Cut grass leaves a mower deck through a window 340 mm wide and 70 mm high in a flat steel wall, and this piece must let it out while stopping stones and closing again by itself. From the middle of the window's top edge, four M6 screws sit 12 mm up at 55 and 165 mm to each side, under a clamping strip 22 mm high; the wall is flat to 193 mm each way, the deck's top is 30 mm up, and the wall's lower edge is 110 mm down. It lives in wet grass, sap and sun, and 200 are needed a year.

A hinged steel door would rattle and jam with grass. A sheet of natural rubber bends along the edge of the clamping strip and falls shut under its own weight, with no hinge at all. Unprotected natural rubber cracks in sun and ozone, first along that bend, and a cracked flap can tear off and let stones out. The sheet must therefore be ordered in a compound with carbon black and an antiozonant.

The sheet is 5 mm thick, 370 mm wide and 109 mm high. It laps the window by 15 mm at the sides and bottom, so the wall stops it from swinging in towards the blades and it opens outward only. At 185 mm each way it stays on the flat of the wall. About 86 mm hangs free below the strip.

A steel-rule die cuts the outline and the four 6.6 mm holes in one stroke. The corners have 4 mm radii. How well it stops stones must be tested.

CAD program (CadQuery, mm):

```python
"""Rear flap. The origin is the middle of the row of screws, 12 mm above the window's top edge, on the wall's outer face; x runs along the wall, y up and z outward."""

import cadquery as cq

CLEAR = {3: 3.4, 4: 4.5, 5: 5.5, 6: 6.6, 8: 9, 10: 11, 12: 13.5, 16: 17.5}  # clearance holes
DISCHARGE_Y = 170
DISCHARGE_SILL = 115
FLAP_LAP = 15
FLAP_SCREW_Z = 197
CURTAIN_T = 5

FLAP_HALF = DISCHARGE_Y + FLAP_LAP
FLAP_SCREWS = [(k - 1.5) * 110 for k in range(4)]
bottom = DISCHARGE_SILL - FLAP_LAP - FLAP_SCREW_Z
top = 12

result = (
    cq.Workplane("XY", origin=(0, bottom, 0))
    .box(2 * FLAP_HALF, top - bottom, CURTAIN_T, centered=(True, False, False))
    .edges("|Z")
    .fillet(4)
    .faces(">Z")
    .workplane(origin=(0, 0, 0))
    .pushPoints([(x, 0) for x in FLAP_SCREWS])
    .hole(CLEAR[6])
)
```
